- Closes the gears of a cat toy, bears its turning barrel, and hangs it in a frame.
- Datum: ball centre; z outward along the axle, x forward.
- Chassis: seat at z = 11.5; screws 1.7 x 8 at (4, ±15.3) and (-8, ±13.5); dowels 2 mm, 1.6 high, at (10.5, ±12).
- Gear pin: 1.5 mm, at x = -9.6, end at z = 18.1 to 18.4. Its gear: 15.7 mm across up to z = 13.4, then 5.1 mm; hub end at 16.9.
- That gear drives a ring gear round the axis: 22.6 mm inside, 27.2 mm outside, from z = 14.2. Beyond it the barrel is 22.4 mm inside up to an end wall at 19.5, whose bore is 9.65 mm to z = 21.8. End play 0.2 mm.
- Barrel inside: radius 18.7 mm at z = 13.6.
- Cell: a foam pad, 7 x 14 x 3 mm, at x = 11.55 on z = 10.3.
- Frame: lip z = 22.6 to 26, bore 7.4 mm, side slot 4.6 mm; head room 9.7 mm to z = 28.9.
- 455 rpm; 15 N sideways.
- 300,000 a year.

The gear pin and the barrel's bearing must stay in line, so one part carries both. It is polycarbonate, for strength at the stub. Two dowel holes, one of them slotted, place it on the chassis; four screws only clamp it.

From a 2.1 mm brim, 18.2 mm in radius, rises a turret 22 mm across that fits inside the ring gear. A round bay for the intermediate gear breaks through the turret's side, and there the small teeth reach the ring. The turret's roof holds the pin's outer end in a blind hole, so the pin is supported at both ends and can't escape.

The journal is 9.5 mm across, with a thrust face at z = 19.3 for the end play. Beyond it stands a stub 9.4 mm across, flatted to 4.4 mm to enter the slot. Its 7.2 mm neck leaves a head that hooks behind the frame's lip after a quarter turn. Two slides form the neck, and journal and stub are hollow to keep walls even. A shallow seat leaves 2.1 mm for the cell's pad, which squeezes it.

The model, in FreeCAD:

```python
"""Gear cover."""

import math

import FreeCAD as App
import Part
from FreeCAD import Vector

DRAFT = 0.5
WALL = 1.2
LEAD_IN = 0.3
BLEND_R = 0.35  # in the inside corners of mouldings
END_PLAY = 0.2  # of the barrel, each way
CATCH_PLAY = 0.15  # behind a barb or a head
END_WALL_Z = 19.5
MODULE = 0.4
PINION_TEETH = 10
WHEEL_TEETH = 38
GEAR_CENTRE = MODULE * (PINION_TEETH + WHEEL_TEETH) / 2
GEAR_AT = (-GEAR_CENTRE, 0)
GEAR_GATE_R = 1.2
PIN_L = 10
PIN_Z = 8.1
PIN_HOLE_D = 1.52
PIN_PLAY = 0.3
CELL_L = 22
CELL_X = 7.45
CELL_Z = -11.7
FOAM_W = 7
FOAM_L = 14
FOAM_CORNER_R = 1
FOAM_ROOM = 2.1
END_PAD_X = CELL_X + 0.6 + FOAM_W / 2
FRONT_SCREWS, REAR_SCREWS = [(4, y) for y in (15.3, -15.3)], [(-8, y) for y in (13.5, -13.5)]
COVER_SCREWS = FRONT_SCREWS + REAR_SCREWS
SCREW_CLEARANCE = 2
DOWELS = [(10.5, y) for y in (12, -12)]
DOWEL_HOLE_D = 2.1
COVER_Z, COVER_T, COVER_R, COVER_BACK = 11.5, 2.1, 18.2, -11.5
TURRET_R, TURRET_UNDERSIDE, TURRET_TOP, WHEEL_BAY_R = 11, 17.1, 19, 8.5
JOURNAL_R, JOURNAL_END = 4.75, 22.4
END_STUB_R, END_STUB_FLAT, END_STUB_NECK_R, END_STUB_END = 4.7, 2.2, 3.6, 28.6  # on the gear cover
HUB_LIP = 26
HUB_R = 5.9
X, Y, Z = Vector(1, 0, 0), Vector(0, 1, 0), Vector(0, 0, 1)


def profile(*points, across=X):
    """A closed outline in the upright plane through the z axis and across."""
    corners = [across * a + Z * z for a, z in points]
    return Part.Face(Part.makePolygon(corners + corners[:1]))


def slot(length, width, z):
    """The outline of a slot along x, centred on the z axis."""
    r = width / 2
    a = length / 2 - r
    return Part.Wire([
        Part.LineSegment(Vector(-a, -r, z), Vector(a, -r, z)).toShape(),
        Part.Arc(Vector(a, -r, z), Vector(a + r, 0, z), Vector(a, r, z)).toShape(),
        Part.LineSegment(Vector(a, r, z), Vector(-a, r, z)).toShape(),
        Part.Arc(Vector(-a, r, z), Vector(-a - r, 0, z), Vector(-a, -r, z)).toShape()])


def rounded_rectangle(x0, x1, y0, y1, r, z):
    """The outline of a rectangle with round corners."""
    k = r * math.sqrt(0.5)
    return Part.Wire([
        Part.LineSegment(Vector(x0 + r, y0, z), Vector(x1 - r, y0, z)).toShape(),
        Part.Arc(Vector(x1 - r, y0, z), Vector(x1 - r + k, y0 + r - k, z), Vector(x1, y0 + r, z)).toShape(),
        Part.LineSegment(Vector(x1, y0 + r, z), Vector(x1, y1 - r, z)).toShape(),
        Part.Arc(Vector(x1, y1 - r, z), Vector(x1 - r + k, y1 - r + k, z), Vector(x1 - r, y1, z)).toShape(),
        Part.LineSegment(Vector(x1 - r, y1, z), Vector(x0 + r, y1, z)).toShape(),
        Part.Arc(Vector(x0 + r, y1, z), Vector(x0 + r - k, y1 - r + k, z), Vector(x0, y1 - r, z)).toShape(),
        Part.LineSegment(Vector(x0, y1 - r, z), Vector(x0, y0 + r, z)).toShape(),
        Part.Arc(Vector(x0, y0 + r, z), Vector(x0 + r - k, y0 + r - k, z), Vector(x0 + r, y0, z)).toShape()])


def axle_stub(r, flats, neck_r, base_z, neck_z, head_z, end_z):
    """A stub along z with a flat below and above, and a neck behind its head. The neck flares toward the flats, so that it finds the lip of the hub."""
    low, high, flare = -flats[0], flats[1], 0.4
    inset = (end_z - base_z) * math.tan(math.radians(DRAFT))
    # The seams of the round faces are turned toward the flats
    stub = Part.makeCone(r, r - inset, end_z - base_z, Vector(0, 0, base_z)).rotated(Vector(), Z, 90)
    slab = profile((low, base_z), (high, base_z), (high - inset, end_z), (low + inset, end_z), across=Y)
    stub = stub.common(slab.translated(X * (-2 * r)).extrude(X * (4 * r)))
    stub = stub.makeChamfer(LEAD_IN, [e for e in stub.Edges if e.CenterOfMass.z > end_z - 0.01])
    gap = profile(
        (low, neck_z - flare), (low + 2 * flare, neck_z), (high - 2 * flare, neck_z), (high, neck_z - flare),
        (high, head_z + flare), (high - 2 * flare, head_z), (low + 2 * flare, head_z), (low, head_z + flare), across=Y)
    gap = gap.translated(X * (-2 * r)).extrude(X * (4 * r))
    neck = Part.makeCylinder(neck_r, 2 * end_z).rotated(Vector(), Z, 90)
    return stub.cut(gap.cut(neck))


def wheel_bay():
    """The room in the gear cover for the intermediate gear."""
    tall = TURRET_UNDERSIDE - COVER_Z
    return Part.makeCone(WHEEL_BAY_R, WHEEL_BAY_R - 0.06 * tall, tall, Vector(*GEAR_AT, COVER_Z))


brim_top, thrust_z, bore_r = COVER_Z + COVER_T, END_WALL_Z - END_PLAY, TURRET_R - COVER_T
hollow_r, hollow_end = JOURNAL_R - 1.6, JOURNAL_END - 1.6

# Brim, turret, thrust face and journal, with their seams at the back
cover = profile(
    (bore_r, COVER_Z), (COVER_R, COVER_Z), (COVER_R - 0.03, brim_top - LEAD_IN), (COVER_R - LEAD_IN, brim_top), (TURRET_R, brim_top),
    (TURRET_R - 0.06, TURRET_TOP - LEAD_IN), (TURRET_R - 0.06 - LEAD_IN, TURRET_TOP), (HUB_R + LEAD_IN, TURRET_TOP), (HUB_R, thrust_z),
    (JOURNAL_R, thrust_z), (JOURNAL_R - 0.03, JOURNAL_END - LEAD_IN), (JOURNAL_R - LEAD_IN, JOURNAL_END), (0, JOURNAL_END), (0, hollow_end),
    (hollow_r, hollow_end), (hollow_r + 0.05, TURRET_UNDERSIDE + 1), (hollow_r + 1, TURRET_UNDERSIDE), (bore_r - 0.1, TURRET_UNDERSIDE),
    across=-X).revolve(Vector(), Z, 360)
blends = [(bore_r - 0.1, TURRET_UNDERSIDE), (hollow_r, hollow_end)]
cover = cover.makeFillet(BLEND_R, [
    e for e in cover.Edges if isinstance(e.Curve, Part.Circle)
    and any(abs(e.Curve.Radius - r) < 0.001 and abs(e.Curve.Center.z - z) < 0.001 for r, z in blends)])
cover = cover.cut(Part.makeBox(COVER_R, 4 * COVER_R, 2 * JOURNAL_END, Vector(COVER_BACK - COVER_R, -2 * COVER_R, 0)))
cover = cover.cut(wheel_bay()).removeSplitter()

# Seat for the pad on the cell's end
seat_x, seat_y = END_PAD_X + FOAM_W / 2 + 0.3, FOAM_L / 2 + 0.3
seat_depth = CELL_Z + CELL_L + FOAM_ROOM - COVER_Z
inset = seat_depth * math.tan(math.radians(3))
cover = cover.cut(Part.makeLoft([
    rounded_rectangle(seat_x - 2 * FOAM_W, seat_x, -seat_y, seat_y, FOAM_CORNER_R, COVER_Z),
    rounded_rectangle(seat_x - 2 * FOAM_W + inset, seat_x - inset, -seat_y + inset, seat_y - inset, FOAM_CORNER_R - inset, COVER_Z + seat_depth),
], True, True))

# Holes for screws, dowels and the gear pin
for x, y in COVER_SCREWS:
    cover = cover.cut(Part.makeCylinder(SCREW_CLEARANCE / 2, COVER_T, Vector(x, y, COVER_Z)))
cover = cover.cut(Part.makeCylinder(DOWEL_HOLE_D / 2, COVER_T, Vector(*DOWELS[0], COVER_Z)))
dowel_slot = Part.Face(slot(DOWEL_HOLE_D + 0.3, DOWEL_HOLE_D, COVER_Z)).extrude(Z * COVER_T)
cover = cover.cut(dowel_slot.rotated(Vector(), Z, 90).translated(Vector(*DOWELS[1], 0)))
pin_at = Vector(*GEAR_AT, TURRET_UNDERSIDE)
sink_depth = (GEAR_GATE_R - PIN_HOLE_D / 2) / math.tan(math.radians(110 / 2))
cover = cover.cut(Part.makeCylinder(PIN_HOLE_D / 2, PIN_Z + PIN_L + PIN_PLAY - TURRET_UNDERSIDE, pin_at))
cover = cover.cut(Part.makeCone(GEAR_GATE_R, PIN_HOLE_D / 2, sink_depth, pin_at))

# The stub, hollow
cover = cover.fuse(axle_stub(
    END_STUB_R, (END_STUB_FLAT, END_STUB_FLAT), END_STUB_NECK_R, JOURNAL_END, JOURNAL_END - 1, HUB_LIP + CATCH_PLAY, END_STUB_END)).removeSplitter()
slot_l, slot_w = 2 * (END_STUB_NECK_R - WALL - 0.2), 2 * (END_STUB_FLAT - WALL - 0.1)
inset = (END_STUB_END - WALL - hollow_end) * math.tan(math.radians(DRAFT))
cover = cover.cut(Part.makeLoft([
    slot(slot_l, slot_w, hollow_end),
    slot(slot_l - 2 * inset, slot_w - 2 * inset, END_STUB_END - WALL),
], True, True))

result = cover.removeSplitter()
Part.show(result)
```
